- Joins two water hoses to the cooling tube of a vacuum pump. Needed: 400 a year.
- Datum: top of the aluminium drum that holds it, z = 0; x runs outward from the pump axis, y across.
- Pocket in the drum: open at the top and outside, 58 mm wide, 26 mm deep, from x = 105 to the drum's outer flat at x = 149, inner corners of 5 mm radius.
- Tube: stainless, 8 mm outside, 6 mm inside. Its ends arrive from the pump side at y = ±18, z = −6, and reach x = 113.
- Hose plugs: G 3/8 male, 12 mm studs on 2 mm plastic sealing rings of 20 mm outside, at y = ±18, z = −12.
- An M3 thread in the drum at y = 0, z = −21 holds it against the pull of the hoses.
- Water up to 6 bar, 15 to 30 °C.

Water and brazing both point to the tube's own metal, so the block is stainless 304, milled from bar. It measures 44 × 57.8 × 26 mm and fills the pocket with 0.1 mm at each side. Its inner corners have 5.5 mm radius, to clear the pocket's 5 mm.

- Each tube end sits in a socket 8.1 mm wide and 8 mm deep: a narrow gap for the braze, and enough length to hold the tube straight.
- A 6 mm drilling carries on from the socket into the G 3/8 hole. All drillings are straight and need no plugs.
- The threads are 13 mm deep. A 20.5 mm recess, 1 mm deep, keeps the plastic rings from spreading under pressure.
- The M3 screw passes between and below the ports. Its head is sunk 25 mm, so a short screw reaches the drum and nothing stands in the way of the plugs.

CAD program (OpenSCAD, mm):

```openscad
// Water block.

$fn = 96;
eps = 0.01;

G38 = 16.662;
G_PITCH = 1.337;
WATER_FLAT = 149;
WATER_W = 58;
WATER_H = 26;
WATER_BACK = 105;
WATER_Y = 18;
WATER_Z = -12;
TUBE_D = 8;
TUBE_WALL = 1;
TUBE_Z = -6;
SOCKET_L = 8;
BACK_R = 5.5;

// A face that looks outward at this angle and radius; its y is up.
module side(angle, r, z = 0) {
    rotate([0, 0, angle]) translate([r, 0, z]) rotate([90, 0, 90]) children();
}

// The stock drill for a tap.
function core(d, pitch) =
    let (step = d - pitch < 13 ? 0.05 : 0.25)
    round((d - pitch) / step) * step;

// A bore down from z = 0, open at the top.
module bore(d, depth) {
    translate([0, 0, -depth]) cylinder(d = d, h = depth + eps);
}

// Tapped if it has a pitch; head: diameter and depth of a counterbore.
module drill(spots, d, depth, pitch = 0, head = [0, 0]) {
    for (p = spots) translate(p) {
        bore(d, depth);
        if (pitch > 0) bore(core(d, pitch), depth + 3 * pitch);
        if (head[0] > 0) bore(head[0], head[1]);
    }
}

module body() {
    width = WATER_W - 0.2;
    translate([0, 0, -WATER_H]) linear_extrude(WATER_H) hull() {
        for (s = [-1, 1])
            translate([WATER_BACK + BACK_R, s * (width / 2 - BACK_R)]) circle(BACK_R);
        translate([WATER_BACK + BACK_R, -width / 2])
            square([WATER_FLAT - WATER_BACK - BACK_R, width]);
    }
}

water_spots = [[-WATER_Y, 0], [WATER_Y, 0]];

difference() {
    body();

    // Water ports
    side(0, WATER_FLAT, WATER_Z)
        drill(water_spots, G38, 13, G_PITCH, head = [20.5, 1]);  // the recess confines the sealing ring

    // Water bolt
    side(0, WATER_FLAT, -21)
        drill([[0, 0]], 3.4, WATER_FLAT - WATER_BACK + eps, head = [6, 25]);

    // Tube sockets
    side(180, -WATER_BACK, TUBE_Z)
        drill(water_spots, TUBE_D - 2 * TUBE_WALL, 30, head = [TUBE_D + 0.1, SOCKET_L]);
}
```
